A toy robot's arm is a hollow shell in two halves. This half faces the body and carries the arm's pivot. Depths count inward from the seam, places from the shoulder axis. 100,000 a year.

- The outer half has a 33.6 mm drum at the shoulder, an elbow 14 mm ahead and 47.5 mm down, and a wrist 54 mm ahead. Its 4.6 mm screw bosses reach 1.2 mm past the seam, 25 mm ahead and 48.5 mm down, and 7.2 mm behind and 6.6 mm down.
- The body's wall is slightly coned: it begins at 18.4 mm, 11.5 mm from the axis, and at 17.9 mm round its 12.4 mm hole. Recesses above and below it stop a 3 mm wide fin at ±19°.
- A second bearing, 11.9 mm, ends at 40.3 mm.
- A drive ring, bore 10.8 mm, sits at 40.6 to 43.6 mm. Its two noses, 90° apart with 30° flanks, must click over every 30°.
- An ABS collar, bore 9.3 mm and 2.2 mm thick, is cemented on behind it.
- A lamp plug needs a 6.8 mm passage.
- A shoulder pad covers the drum's top, down to 3.4 mm above the axis. Its two 2.4 mm pegs point down into the drum on the seam, 6 mm ahead and 6 mm behind.
- Pull on the arm: 90 N.

Shell and pivot are one moulding, so no joint lies between the arm and its bearing. It is ABS, because the collar that holds the arm in the body is cemented on.

The pivot is a hollow stub, stepped down toward its end so that everything slides on from there. It starts at 12 mm for the bearings, and its draft brings it to 11.5 mm at the second. Next comes a 10.6 mm seat with twelve flutes, 0.5 mm deep, one for each 30° click. Last is a plain 9.2 mm seat for the collar. The bore is 6.8 mm at the tip and widens toward the seam, so its core pin draws out. At the collar about 29 mm² of wall remains, and 90 N makes 3 MPa.

Two fins, 3 mm wide, stand on the drum's face and reach 1.9 mm into the body's recesses. Two sockets take the outer half's bosses, with wells behind them for the screw heads. The wall is 1.8 mm.

CAD program (build123d, mm):

```python
"""Right inner arm. The seam is at y = 0 and depths run toward -y. The shoulder axis is at x = 0, z = 153, and ahead is -x. The lever is the drive ring."""

from functools import cache
from math import acos, copysign, cos, dist, pi, radians, sin, tan
from build123d import *

def polar(radius, angle, centre=(0, 0)):
    return centre[0] + radius * cos(radians(angle)), centre[1] + radius * sin(radians(angle))


def rect(u0, v0, u1, v1, radius=0):
    return [(u0, v0, radius), (u1, v0, radius), (u1, v1, radius), (u0, v1, radius)]


WALL = 1.8
DRAFT = 0.02  # 1.1 degrees, on shells and the stub's bore
PIN_DRAFT = 0.012  # 0.7 degrees, on bosses, ribs and wells
SECTIONS, RING_POINTS = 26, 32  # of a sculpted body
PEG_D = 2.4
PASS_D = 2.6
BOSS_D = 4.6
WELL_D, WELL_WALL, WELL_FLOOR, SPIGOT = 4.9, 1.2, 2, 1.2
ARM_Y = 70
SHOULDER = (0, 153)
ELBOW = (-14, 105.5)
BARREL_R, BARREL_IN, BARREL_TAPER, BARREL_CROWN = 16.8, 17.3, 0.03, 160  # a drum that narrows along an arc of that radius
STUB_D = 12
STUB_BORE = 6.8
LEVER_T = 3
LEVER_Y = 26.4
STUB_SEAT_D = 10.6
STUB_FLUTES = 12
STUB_FLUTE_DEPTH = 0.5
STUB_FLANK = 30
COLLAR_SEAT_D = 9.2
COLLAR_T = 2.2
FIN_W = 3
FIN_R = 11.5
FIN_L = 3
SHOULDER_PLATES = ((9, 143.6, 0.5), (5.5, 147.6, 1.1))  # depth, lower edge, height
UPPER_ARM_ROWS = ((106, -18, -4, 7, 2.6), (114, -19, 1, 9, 2.8), (125, -16.4, 5.5, 9.2, 3), (138, -13.2, 10, 9.2, 3), (149, -10.5, 11.5, 9, 3))
FOREARM_ROWS = ((-58, 97, 115, 8, 2.3), (-53, 93.5, 118.5, 11.8, 2.3), (-45, 91.5, 120.5, 14, 2.3), (-35, 92, 120.5, 14, 2.3), (-24, 95, 118, 12.2, 2.3), (-13, 97.5, 116, 10.8, 2.3), (-6, 100, 113.5, 8, 2.3), (-3, 105, 108.5, 2.2, 2.3))
WRIST_X, FOREARM_BANDS, CUFF = -54, ((-50, -45.6), (-44.6, -42), (-41, -38.6)), (124, 136.5)
ARM_LENS = [(-9.2, 153.5), (0, 153.5), (9.6, 148), (9.2, 139), (3.8, 130), (3, 122.5), (-2, 116.5), (-10, 114), (-14, 118), (-11.4, 127), (-10, 140)]
ARM_LENS_SEAT = 10.4
ARM_SCREWS = (((-25, 104.5), 11), ((7.2, 146.4), 8.4))  # place, depth of the pilot
PAD_Z = 156.4
PAD_PEGS = (-6, 6)
SIDE = Plane.XZ  # side view: x, height; depth toward the robot's left
PLAN = Plane.XY


def at(view, spot, depth, angle=0, flip=False):
    """A place at a spot of a view, with z along the view's depth, or against it if flipped."""
    return view.location * Pos(*spot, depth) * Rot(0, 0, angle) * Rot(180 * flip, 0, 0)


def outline(points, grow=0.0):
    """A closed wire through corners (u, v) or (u, v, radius), moved outward by grow."""
    spots = [Vector(p[0], p[1]) for p in points]
    hand = copysign(1, sum(a.cross(b).Z for a, b in zip(spots, spots[1:] + spots[:1])))
    edges, joints = [], []
    for k, spot in enumerate(spots):
        a, b = (spot - spots[k - 1]).normalized(), (spots[(k + 1) % len(spots)] - spot).normalized()
        spot = spot + Vector(a.Y + b.Y, -a.X - b.X) * (hand * grow / (1 + a.dot(b)))
        if len(points[k]) > 2 and points[k][2]:
            radius = max(points[k][2] + grow * copysign(1, hand * a.cross(b).Z), 0.2)
            half = acos(a.dot(b)) / 2
            joints.append((spot - a * radius * tan(half), spot + (b - a).normalized() * radius * (1 / cos(half) - 1), spot + b * radius * tan(half)))
        else:
            joints.append((spot,))
    for joint, following in zip(joints, joints[1:] + joints[:1]):
        edges += [Edge.make_three_point_arc(*joint)] if len(joint) > 1 else []
        edges += [Edge.make_line(joint[-1], following[0])] if (joint[-1] - following[0]).length > 1e-6 else []
    return Wire(edges)


def prism(points, view, start, end, grow=0.0, draft=0.0):
    """An outline pushed from depth start to depth end; with draft it narrows toward the end."""
    first = view.offset(start) * outline(points, grow)
    if not draft:
        return Solid.extrude(Face(first), view.z_dir * (end - start))
    return Solid.make_loft([first, view.offset(end) * outline(points, grow - draft * abs(end - start))], ruled=True)


def rod(d, spot, view, start, end, draft=0.0):
    """A round pin or hole at a spot of a view, d across at depth start; with draft it narrows toward the end."""
    base = Plane(view.from_local_coords((*spot, start)), x_dir=view.x_dir, z_dir=view.z_dir * copysign(1, end - start))
    length = abs(end - start)
    return Solid.make_cone(d / 2, d / 2 - draft * length, length, base) if draft else Solid.make_cylinder(d / 2, length, base)


def turned(profile, spot=(0, 0), view=PLAN, grow=0.0):
    """A profile of (radius, depth) corners, revolved about a spot of a view."""
    solid = Solid.revolve(Face(Plane.XZ * outline(profile, grow)), 360, Axis.Z)
    return view.location * Pos(*spot) * Rot(0, 0, 37) * solid


def past(view, depth=0.0):
    """All that lies deeper than depth in a view."""
    return prism(rect(-400, -400, 400, 400), view, depth, depth + 400)


def short_of(view, depth=0.0):
    return prism(rect(-400, -400, 400, 400), view, depth - 400, depth)


def slope(point, normal):
    """All that lies on the side of a slanted plane to which its normal points."""
    return past(Plane(point, z_dir=normal))


@cache
def skin(rows, view, grow=0.0, lying=False, draft=DRAFT):
    """A smooth body through rows (along, low, high, depth, fullness), its surface moved outward by grow.
    The rows follow the view's height, or its width if lying. Fullness 2 is an ellipse, 4 a rounded box. The half in view has draft."""
    steps = [dist(a[:3], b[:3]) for a, b in zip(rows, rows[1:])]
    rates = [[(v - u) / h for u, v in zip(a, b)] for a, b, h in zip(rows, rows[1:], steps)]
    slopes = [rates[0], *([2 * p * q / (p + q) if p * q > 0 else 0 for p, q in zip(a, b)] for a, b in zip(rates, rates[1:])), rates[-1]]

    def point(s, angle):
        k = 0
        while k < len(steps) - 1 and s > steps[k]:
            s, k = s - steps[k], k + 1
        t, h = s / steps[k], steps[k]
        along, low, high, depth, n = [(1 + 2 * t) * (1 - t) ** 2 * a + t * (1 - t) ** 2 * h * p + t * t * (3 - 2 * t) * b + t * t * (t - 1) * h * q
                                      for a, b, p, q in zip(rows[k], rows[k + 1], slopes[k], slopes[k + 1])]
        r = (abs(cos(angle)) ** n + abs(sin(angle)) ** n) ** (-1 / n)
        return (low + high + (high - low) * r * sin(angle)) / 2, along, -depth * r * cos(angle)

    def chord(a, b):
        return Vector(*(v - u for u, v in zip(point(*a), point(*b))))

    sections = []
    for i in range(SECTIONS):
        s, ring = sum(steps) * i / (SECTIONS - 1), []
        for j in range(RING_POINTS):
            angle = 2 * pi * j / RING_POINTS
            p = Vector(*point(s, angle))
            normal = chord((s - 1, angle), (s + 1, angle)).cross(chord((s, angle - 0.02), (s, angle + 0.02))).normalized()
            ring.append(p + normal * (grow - draft * p.Z))
        if i in (0, SECTIONS - 1):
            ring = [Vector(p.X, ring[RING_POINTS // 4].Y, p.Z) for p in ring]
        ring = [view.from_local_coords((p.Y, p.X, p.Z) if lying else p) for p in ring]
        sections.append(Wire([Edge.make_spline(ring, periodic=True, parameters=list(range(RING_POINTS + 1)))]))
    return Solid.make_loft(sections)


def well_wall(spot, view, joint=0.0, length=60):
    return rod(WELL_D + 2 * WELL_WALL, spot, view, joint + 0.1, joint + length, -PIN_DRAFT)


def well(spot, view, joint=0.0, length=60):
    """The socket for the other half's spigot, the screw's hole, and the well for its head."""
    seat, socket = joint + SPIGOT + WELL_FLOOR, BOSS_D / 2 + 0.1
    return turned([(0, joint - 1), (socket, joint - 1), (socket, joint + SPIGOT), (PASS_D / 2, joint + SPIGOT), (PASS_D / 2, seat), (WELL_D / 2, seat),
                   (WELL_D / 2 + PIN_DRAFT * length, seat + length), (0, seat + length)], spot, view)


def flutes(diameter, count, depth, flank, first=0.0):
    """V-shaped grooves round a shaft, as triangles; flank is the angle at which a click's nose climbs out."""
    half = (depth + 0.3) / tan(radians(flank))
    return [[polar(across, angle + 90, polar(along, angle)) for along, across in ((diameter / 2 - depth, 0), (diameter / 2 + 0.3, -half), (diameter / 2 + 0.3, half))]
            for angle in (first + 360 * k / count for k in range(count))]


def hollow(room, view, *features):
    """What is taken out of a body to leave its half shell: the room and the other half, less the bosses and ribs."""
    return room.fuse(short_of(view)).cut(*features)


def barrel_r(depth):
    return BARREL_R - BARREL_TAPER * depth - depth ** 2 / (2 * BARREL_CROWN)


def barrel(depth, grow=0.0):
    """The shoulder's drum, from behind the seam to a depth."""
    with BuildPart() as drum:
        with BuildSketch(Plane.XZ):
            with BuildLine():
                flank = ThreePointArc(*((barrel_r(d) + grow, d) for d in (-3, depth / 2, depth + grow)))
                Polyline(flank @ 1, (0, depth + grow), (0, -3), flank @ 0)
            make_face()
        revolve(axis=Axis.Z)
    return SIDE.location * Pos(*SHOULDER) * Rot(0, 0, -143) * drum.part


def forearm_skin(grow=0.0):
    return skin(FOREARM_ROWS, SIDE, grow, lying=True)


@cache
def arm_form(outer, grow=0.0):
    """Shoulder, upper arm and forearm. The outer half has a flat for the lens."""
    with BuildPart() as form:
        add([forearm_skin(grow), skin(UPPER_ARM_ROWS, SIDE, grow), barrel(ARM_LENS_SEAT if outer else BARREL_IN, grow)])
        if outer:
            add(prism(ARM_LENS, SIDE, -2, ARM_LENS_SEAT + grow, grow + 0.7, DRAFT))
        add(slope((WRIST_X - grow, 0, 0), (-1, -DRAFT, 0)), mode=Mode.SUBTRACT)
    return form.part


def pad_notches(grow=0.0):
    return [rod(PEG_D + 0.2 + 2 * grow, (x, 0), PLAN, SHOULDER[1] + 11, 175) for x in PAD_PEGS]


def arm_half(outer, features, outside):
    """A shell of an arm, with its cuff, bands, elbow cap and shoulder plates."""
    cuff = [(-30, CUFF[0]), (-12.6, CUFF[0]), (-10.8, CUFF[1]), (-30, CUFF[1])] if outer else rect(-30, CUFF[0], 20, CUFF[1])
    with BuildPart() as half:
        add(arm_form(outer))
        add([forearm_skin(0.6) & prism(rect(a, 85, b, 125), SIDE, -2, 20, draft=PIN_DRAFT) for a, b in FOREARM_BANDS])
        add([skin(UPPER_ARM_ROWS, SIDE, 1.4) & prism(cuff, SIDE, -2, 20, draft=PIN_DRAFT), turned([(0, 5), (6.4, 5), (6.1, 11.4), (5.6, 11.9), (4.4, 11.9), (3.8, 12.9, 2), (0, 13.4)], ELBOW, SIDE)])
        add(skin(UPPER_ARM_ROWS, SIDE, 1.9) & prism(cuff, SIDE, -2, 4.5, 0.1, PIN_DRAFT))
        for depth, foot, height in SHOULDER_PLATES:
            add(barrel(depth, height) & prism(rect(-20, foot, -8, PAD_Z - 0.4), SIDE, -2, 20, draft=PIN_DRAFT))
        add(outside)
        add(hollow(arm_form(outer, -WALL), SIDE, *features), mode=Mode.SUBTRACT)
        add(pad_notches(), mode=Mode.SUBTRACT)
    return half.part


STUB_END = ARM_Y - LEVER_Y + 0.1 + COLLAR_T


def stub_bore(grow=0.0):
    return rod(STUB_BORE + 2 * grow, SHOULDER, SIDE, STUB_END + grow, BARREL_IN - 4, -DRAFT)


def stub_flutes(play=0.0):
    return flutes(STUB_SEAT_D + play, STUB_FLUTES, STUB_FLUTE_DEPTH, STUB_FLANK, 180 / STUB_FLUTES)


@cache
def make_right_inner_arm():
    """The inner half carries the hollow stub that the arm swings on, with two stop fins, a fluted seat for the lever and a plain one for the collar."""
    shoulder, axis = ARM_Y - LEVER_Y - LEVER_T - 0.05, at(SIDE, SHOULDER, 0)
    fins = axis * prism(rect(-FIN_W / 2, -FIN_R, FIN_W / 2, FIN_R), PLAN, BARREL_IN - 0.5, BARREL_IN + FIN_L, 0.02, PIN_DRAFT)
    seat = rod(STUB_SEAT_D + 0.04, (0, 0), PLAN, shoulder, STUB_END - COLLAR_T, PIN_DRAFT).cut(*(prism(flute, PLAN, shoulder, STUB_END, draft=-PIN_DRAFT) for flute in stub_flutes(0.04)))
    with BuildPart() as arm:
        add(arm_half(False, [well_wall(spot, SIDE) for spot, _ in ARM_SCREWS], [rod(STUB_D, SHOULDER, SIDE, BARREL_IN - 0.5, shoulder, PIN_DRAFT), fins]))
        add([axis * seat, turned([(0, shoulder), (COLLAR_SEAT_D / 2, shoulder), (COLLAR_SEAT_D / 2, STUB_END - 0.3), (COLLAR_SEAT_D / 2 - 0.3, STUB_END), (0, STUB_END)], SHOULDER, SIDE)])
        add([stub_bore(), *(well(spot, SIDE) for spot, _ in ARM_SCREWS)], mode=Mode.SUBTRACT)
    return arm.part


def point(view, spot, depth):
    return [round(v, 3) for v in view.from_local_coords((*spot, depth))]


result = make_right_inner_arm()
```
